- Upright wall across a reach truck, between battery bay and electrics; 300 a year.
- Positions are (y right of the centre line, z above the floor), in mm.
- It joins side plates at y ±527, the bay floor's underside at z 61 and the top cover at z 1,165.
- A 50 shaft at (10, 170) carries the rear undercarriage. Its front end presses up here with 8 kN; a second support stands 315 behind. M10 screws hold its flange at (-28, 170) and (48, 170).
- On the rear face: two motor controllers at (-195, 825) and (440, 735), M6 at ±75, ±105; steering controller, M6 at (-440, 720 ±64); horn, M6 at (-474, 1,010 ±39); circuit board at (-300, 1,000), M4 at ±74, ±44.
- Cable grommets: 44 at y -130, -185 and -420, z 1,020; 60 at y 382 and 448, z 1,012.

This wall is a bulkhead, a bearing support and a mounting board in one, so I make it a single flat S355 plate, 1,054 x 1,104 x 12 mm. Laser cutting suits the outline and the six large holes, and moving a hole needs no tool. M4 and M6 threads need holes of 3.3 and 5 mm, too small for a laser in 12 mm plate, so these 16 holes are drilled and tapped, which adds to the cost of the blank.

The thickness comes from the threads. At 12 mm every M4, M6 and M10 screw holds in the plate itself, so no nuts stand in the battery's way and each unit comes off from behind. The shaft's 8 kN on a seat 50 x 12 mm is only 13 MPa.

That seat must line up with the second support, and welding moves both. It is therefore bored to 50 mm in line with the other one after welding. A hole cut at 50 mm would leave nothing to bore, so the laser cuts it to 46 mm, which leaves 2 mm all round. I ask the second support's designer for a 46 mm hole too. The program draws the plate as it goes to welding, so it leaves out the two M10 holes beside the seat. These are drilled and tapped only after the boring, measured from the finished bore: the 11 mm holes in the shaft's flange give their screws just 0.5 mm each way. The narrowest web, 6 mm between the two 60 mm cable holes, lies high on the wall, far from the shaft.

The part in build123d (millimetres):

```python
"""Rear wall as it goes to welding, drawn lying flat: x here is the brief's y, y is its z, and z runs from the wall's front face to its rear face."""

from build123d import *

SIDES = (-1, 1)
HALF_WIDTH = 533
PANEL_T = 6
INNER = HALF_WIDTH - PANEL_T
CLEARANCE = 61
WALL_T = 12
REAR_WALL_TOP = 1165
ROCKER_Y = 10
ROCKER_Z = 170
PIVOT_D = 50
PIVOT_STOCK = 4  # on the diameter, bored away after welding
INVERTERS, INVERTER_SCREWS = ((-195, 825), (440, 735)), [(dy, dz) for dy in (-75, 75) for dz in (-105, 105)]  # traction, pump
WALL_UNITS = {"steering": (-440, 720), "horn": (-474, 1010)}
UNIT_SIZES = {"steering": (120, 110, 50), "contactor": (90, 110, 70), "fuse": (44, 110, 70), "drive fuse": (36, 110, 44), "horn": (60, 60, 45), "vehicle": (150, 180, 45), "converter": (110, 160, 55), "socket": (76, 80, 48),
              "computer": (170, 240, 90), "safety": (110, 120, 55), "radio": (110, 90, 45), "module": (100, 130, 26), "camera": (70, 50, 30), "terminal": (100, 90, 30), "encoder": (60, 80, 60), "pedal": (110, 124, 22), "load": (100, 96, 52),
              "gate switch": (36, 60, 22), "reach switch": (40, 40, 48)}
BOARD_AT = (-300, 1000)
BOARD_SIZE = (160, 100)
BOARD_HOLES = [(sx * (BOARD_SIZE[0] / 2 - 6), sy * (BOARD_SIZE[1] / 2 - 6)) for sx in SIDES for sy in SIDES]
WAY_D = 44
REAR_WALL_WAYS = ((-130, 1020), (-185, 1020), (-420, 1020))
POWER_WAY_D = 60
POWER_WAYS = ((382, 1012), (448, 1012))


def contour(*corners):
    """A face through corners (u, v), or (u, v, radius) where they are rounded."""
    points = [corner[:2] for corner in corners]
    turn = sum(a[0] * b[1] - a[1] * b[0] for a, b in zip(points, points[1:] + points[:1]))
    with BuildSketch() as sketch:
        Polygon(*(points if turn > 0 else points[::-1]), align=None)
        for corner in corners:
            if len(corner) > 2:
                fillet(sketch.vertices().sort_by_distance((*corner[:2], 0))[0], corner[2])
    return sketch.sketch


def oblong(u0, u1, v0, v1, radius=None):
    return contour(*((u, v, radius) if radius else (u, v) for u, v in ((u0, v0), (u1, v0), (u1, v1), (u0, v1))))


def holes(d, *places):
    with Locations(*places):
        Hole(d / 2)


def around(centre, offsets):
    return [(centre[0] + du, centre[1] + dv) for du, dv in offsets]


def ears_of(unit):
    """The two fixing holes of a boxed unit."""
    return [(0, s * (UNIT_SIZES[unit][1] / 2 + 9)) for s in SIDES]


with BuildPart() as wall:
    extrude(oblong(-INNER, INNER, CLEARANCE, REAR_WALL_TOP), WALL_T)
    holes(PIVOT_D - PIVOT_STOCK, (ROCKER_Y, ROCKER_Z))  # the M10 holes beside it are drilled later, from the finished bore
    holes(6, *(p for at in INVERTERS for p in around(at, INVERTER_SCREWS)), *(p for unit, at in WALL_UNITS.items() for p in around(at, ears_of(unit))))
    holes(4, *around(BOARD_AT, BOARD_HOLES))
    holes(WAY_D, *REAR_WALL_WAYS)
    holes(POWER_WAY_D, *POWER_WAYS)

result = wall.part
```
